A toy robot's head has a slit for its eyes, and a dark, glossy screen should close it from inside. All heights are from the centre of the head's round face.

- The face shell's inner surface here is a sphere of 14.8 mm radius.
- The slit is 24 mm wide, and lies between 2 and 9.2 mm above the centre.
- A screw boss, 5 mm thick at the screen, runs from front to back 11 mm above the centre.
- The screen goes in from the open rear of the shell, and must not come out when a fist hits the face or the head drops 0.8 m on to a hard floor.
- Nothing behind it lights up.
- 60,000 a year.

A flat screen would touch the round shell only at its edges, and would leave a gap behind the slit. This one is a piece of sphere, 14.8 mm in radius outside, so it lies against the shell and can be cemented there. A blow on it from the front pushes it inward and pulls that joint open, so a wide border matters.

It reaches from 1.2 mm below the centre to 9.8 mm above it. That gives about 3 mm of border under the slit, but, seen from the front, well under 1 mm over its highest corners. Only the cement keeps the screen in, and it would begin to peel there. Whether it holds is still to be tested: strike the screens of the first moulded heads, and drop the heads 0.8 m on to a hard floor. At the middle of the top edge a notch comes down to 8 mm, because the screw boss reaches down to about 8.5 mm.

Polycarbonate, 1.2 mm thick, gives a glossy tinted face and bends before it cracks when the head is dropped. It is moulded to its curve. The sides end 2 mm in front of the sphere's centre, so the piece never wraps round and leaves both mould and shell straight.

The model, in build123d:

```python
"""Visor: x across, y to the rear, z up. The centre of the head's round face lies at x = 0, y = -11, z = 87.6."""

import math
from build123d import *

WALL = 1.8  # outer shells
DRAFT = 1
HEAD_Y = -1.5
SKULL_R, SKULL_Y, SKULL_Z = 16.6, -11, 87.6
VISOR_T = 1.2


def tan(degrees):
    return math.tan(math.radians(degrees))


def polar(radius, degrees, centre=(0, 0)):
    return centre[0] + radius * math.cos(math.radians(degrees)), centre[1] + radius * math.sin(math.radians(degrees))


def bearing(a, b):
    return math.degrees(math.atan2(b[1] - a[1], b[0] - a[0]))


def flip(points, side=-1):
    return [(side * p[0], *p[1:]) for p in points]


def both(half):
    return half + flip(half[::-1])


def inset(outline, by):
    """The outline with every edge moved inward."""
    ring = list(zip(outline, outline[1:] + outline[:1]))
    way = math.copysign(1, sum(a[0] * b[1] - b[0] * a[1] for a, b in ring))
    normals = [polar(way, bearing(a, b) + 90) for a, b in ring]
    return [tuple(p[k] + by * (m[k] + n[k]) / (1 + m[0] * n[0] + m[1] * n[1]) for k in (0, 1)) for p, m, n in zip(outline, normals[-1:] + normals, normals)]


def spot(axis, point, along):
    """A point of a sketch square to the axis; its two numbers are the other coordinates, in the order x, y, z."""
    k = "XYZ".index(axis)
    return Vector(*point[:k], along, *point[k:])


def tiers(axis, outline, levels):
    """An extrusion whose sides step, lean or are chamfered: each level is (place along the axis, inset)."""
    rings = [[spot(axis, p, along) for p in inset(outline, by)] for along, by in levels]
    sides = [(a[k - 1], a[k], b[k], b[k - 1]) for a, b in zip(rings, rings[1:]) for k in range(len(outline))]
    return Solid(Shell([Face(Wire.make_polygon(corners)) for corners in (rings[0], rings[-1], *sides)])).fix()


def prism(axis, outline, root, tip, draft=DRAFT):
    """A drafted extrusion: the outline holds at the root, and narrows toward the tip."""
    return tiers(axis, outline, [(root, 0), (tip, abs(tip - root) * tan(draft))])


def turned(axis, profile, centre=(0, 0), arcs=()):
    """A profile of (radius, place along the axis), revolved; the points numbered in arcs are the middles of arcs."""
    with BuildPart() as body:
        with BuildSketch(Plane.XZ):
            with BuildLine():
                for k, (point, following) in enumerate(zip(profile, profile[1:] + profile[:1])):
                    if k in arcs:
                        ThreePointArc(profile[k - 1], point, following)
                    elif k + 1 not in arcs:
                        Line(point, following)
            make_face()
        revolve(axis=Axis.Z)
    return Plane(spot(axis, centre, 0), x_dir=(1, 0, 0) if axis != "X" else (0, 1, 0), z_dir=spot(axis, (0, 0), 1)).location * body.solid()


def cut(*solids):
    add(list(solids), mode=Mode.SUBTRACT)


def skull(wall):
    r = SKULL_R - wall
    return turned("Y", [(0, HEAD_Y), (r + 0.2, HEAD_Y), (r, SKULL_Y), polar(r, -45, (0, SKULL_Y)), (0, SKULL_Y - r)], (0, SKULL_Z), arcs=(3,))


with BuildPart() as visor:
    add(skull(WALL) & prism("Y", both([(3, 86.4), (15.4, 88.4), (15.4, 97.4), (4, 97.4), (3, 95.6)]), -13, -30, DRAFT))
    cut(skull(WALL + VISOR_T))

result = visor.part
```
